This part carries the rotating field of a coolant pump's motor and holds its windings. The motor is three-phase, two-pole, 60 Hz, and gives 4.2 N m at 3,450 rpm.

- Rotor: 59.3 mm across, with 90 mm of active length. Its axis may lie 0.1 mm off this part's.
- Housing: aluminium, with a 112 mm bore. It is shrunk on hot and is the only thing that holds this part. In service both may warm by 70 K.
- Winding: 24 coil sides, each with 70 turns of 0.71 mm enamelled copper wire. The coils are wound beforehand and drawn in from the bore.
- Paper 0.25 mm thick must fit between coil and steel.
- The motor runs through a whole shift, so heat must pass to the housing.
- Quantity: 10,000 a year.

An alternating field calls for thin sheets, so the core is 180 stampings of 0.5 mm M400-50A, interlocked in the die.

- **Outside:** 112.16 mm, a 0.16 mm shrink fit. Aluminium outgrows steel by about 112 × 10⁻⁵ × 70 = 0.08 mm, so half the grip remains when warm, and heat still passes to the housing.
- **Bore:** 60 mm, for an air gap of 0.35 mm. An offset of 0.1 mm leaves 0.25 mm.
- **Slots:** 24, one for each coil side, with 67 mm² each. The copper takes 70 × 0.396 = 28 mm², which leaves room for enamel, paper and the gaps between wires.
- **Necks:** 2.4 mm wide, so the wires can be drawn through.
- **Teeth and back:** the teeth are 3.5 mm wide all along. Half a pole's field comes through 12 × 3.5 × (2/π)/2 = 13.4 mm of tooth width. The ring behind the slots is 13.2 mm deep, so both carry about the same flux density.

CAD program (FreeCAD, mm):

```python
"""Stator core."""

from math import cos, radians, sin, tan
import FreeCAD as App
import Part
from FreeCAD import Vector

STATOR_FIT = 0.16
STATOR_D = 112
STATOR_BORE = 60
CORE_L = 90
SLOTS = 24
SLOT_NECK = 2.4
SLOT_FOOT = 31
SLOT_CENTRE = 39.5
SLOT_R = 3.4


def slope(angle):
    return tan(radians(angle))


def stator_slot(inset=0, start=SLOT_FOOT):
    """A round-bottomed slot along +X, between parallel teeth."""
    radius, half = SLOT_R - inset, 180 / SLOTS
    x, y = SLOT_CENTRE - radius * sin(radians(half)), radius * cos(radians(half))
    foot = y - (x - start) * slope(half)
    sides = Part.makePolygon(
        [Vector(x, y, 0), Vector(start, foot, 0), Vector(start, -foot, 0), Vector(x, -y, 0)]
    )
    bottom = Part.Arc(Vector(x, -y, 0), Vector(SLOT_CENTRE + radius, 0, 0), Vector(x, y, 0))
    return Part.Face(Part.Wire(sides.Edges + [bottom.toShape()]))


core = Part.makeCylinder((STATOR_D + STATOR_FIT) / 2, CORE_L)
core = core.cut(Part.makeCylinder(STATOR_BORE / 2, CORE_L))

slot = stator_slot().extrude(Vector(0, 0, CORE_L))
neck = Part.makeBox(4, SLOT_NECK, CORE_L, Vector(SLOT_FOOT - 2, -SLOT_NECK / 2, 0))
slot = slot.fuse(neck).removeSplitter()
core = core.cut(
    [slot.rotated(Vector(0, 0, 0), Vector(0, 0, 1), i * 360 / SLOTS) for i in range(SLOTS)]
)

result = core.removeSplitter()
Part.show(result)
```
